An oil cylinder that balances a robot's arm needs one block to join its port to two accumulators, a gauge, a bursting plug and a filling coupling, at up to 266 bar. The port, 8 mm with an O-ring in a 16 mm recess, opens in the middle of a flat on the barrel that is 36 mm wide and reaches 68 mm towards the cylinder's tail and 27 mm towards its rod; a strap round the barrel pulls the block on with two M8 screws, level with the port and 57 mm to each side. Both accumulators are 126 mm thick and lie along the barrel towards the tail, with M16 x 1.5 studs 60 mm out from the flat and 64 mm to each side, and the other fittings have M10 x 1 studs; 100 are needed a year.

The accumulators need depth, while the strap's screws need a short grip. An L-shaped block gives both: a 26 mm thick leg on the flat, and an 82 mm deep foot at the tail end for the studs. It is sawn from bright S355 bar, 170 mm wide, and the step is milled.

Straight 8 mm drillings join everything. One runs in from the port, one along the leg, one out through the foot and one across it, drilled from both sides, where it meets both M16 threads. Besides the port they have four mouths, whose M10 x 1 threads take the gauge, the bursting plug, the filling coupling and one closing plug. No drilling needs a welded end.

The thinnest wall beside a gallery is 9 mm, in the leg. At 266 bar the stress at its bore is about 32 MPa. The oil lifts the block with 26.6 MPa x 201 mm² = 5.3 kN, which two M8 screws hold easily.

CAD program (CadQuery, mm):

```python
"""Manifold. z runs along the cylinder's axis, from its tail pin towards the rod; the barrel's flat lies at x = -44, and the port opens in it at y = 0, z = 453."""

import math
import cadquery as cq

CLEAR = {3: 3.4, 4: 4.5, 5: 5.5, 6: 6.6, 8: 9, 10: 11, 12: 13.5, 16: 17.5, 20: 22, 24: 26}


def pair(dx, y=0, x=0):
    return [(x - dx / 2, y), (x + dx / 2, y)]


CENTRE = [(0, 0)]
PORT_Z = 453
FLAT = 44
MANIFOLD, MANIFOLD_HIGH, MANIFOLD_WIDE, GALLERY = (385, 430, 480), (70, 126), 170, 104
ACCUMULATOR_PITCH = 128


def drill(face, at, d, depth, pitch=0):
    """Tools for like holes in one face, whose z points out of the metal; those with a pitch are tapped.
    Blind ones end in the drill's point, and the tap drill runs three pitches past the thread."""
    r = d / 2
    if pitch:
        core, deep = (d - pitch) / 2, depth + 3 * pitch
        end = [(core, -depth), (core, -deep), (0, -deep - core * math.tan(math.radians(20)))]
    else:
        end = [(0, -depth - r * math.tan(math.radians(31)))]
    tool = (
        cq.Workplane("XZ")
        .polyline([(0, 0), (r, 0), (r, -depth), *end])
        .close()
        .revolve(360, (0, 0, 0), (0, 1, 0))
        .val()
    )
    return cq.Workplane(face).pushPoints(at).eachpoint(lambda place: tool.moved(place), True)


SADDLE_SCREWS = pair(114)
RISER_BORE, LOW_BORE = (MANIFOLD[0] + MANIFOLD[1]) / 2, (FLAT + MANIFOLD_HIGH[0]) / 2
MANIFOLD_MOUTHS = [
    cq.Plane((-GALLERY, -MANIFOLD_WIDE / 2, RISER_BORE), (1, 0, 0), (0, -1, 0)),
    cq.Plane((-MANIFOLD_HIGH[1], 0, RISER_BORE), (0, -1, 0), (-1, 0, 0)),
    cq.Plane((-LOW_BORE, 0, MANIFOLD[2]), (1, 0, 0), (0, 0, 1)),
    cq.Plane((-GALLERY, MANIFOLD_WIDE / 2, RISER_BORE), (1, 0, 0), (0, 1, 0)),
]
MOUTH_DEPTHS = (80, MANIFOLD_HIGH[1] - LOW_BORE, MANIFOLD[2] - RISER_BORE, 92)
PORT = cq.Plane((-FLAT, 0, PORT_Z), (0, 1, 0), (1, 0, 0))
ACCUMULATOR_FACE = cq.Plane((-GALLERY, 0, MANIFOLD[0]), (1, 0, 0), (0, 0, -1))


def make_manifold():
    (rear, step, end), (low, high) = MANIFOLD, MANIFOLD_HIGH
    block = (
        cq.Workplane("XZ")
        .polyline([(-FLAT, rear), (-FLAT, end), (-low, end), (-low, step), (-high, step), (-high, rear)])
        .close()
        .extrude(MANIFOLD_WIDE / 2, both=True)
    )
    for face, depth in zip(MANIFOLD_MOUTHS, MOUTH_DEPTHS):
        block = block.cut(drill(face, CENTRE, 8, depth))
    block = block.cut(drill(PORT, CENTRE, 8, LOW_BORE - FLAT))
    block = block.cut(drill(ACCUMULATOR_FACE, pair(ACCUMULATOR_PITCH, 0), 16, 14, 1.5) if False else drill(
        ACCUMULATOR_FACE, [(0, -ACCUMULATOR_PITCH / 2), (0, ACCUMULATOR_PITCH / 2)], 16, 14, 1.5))
    for face in MANIFOLD_MOUTHS:
        block = block.cut(drill(face, CENTRE, 10, 11, 1))
    screws = (
        cq.Workplane("YZ", origin=(-low, 0, PORT_Z))
        .pushPoints(SADDLE_SCREWS)
        .circle(CLEAR[8] / 2)
        .extrude(low - FLAT)
    )
    return block.cut(screws)


result = make_manifold()
```
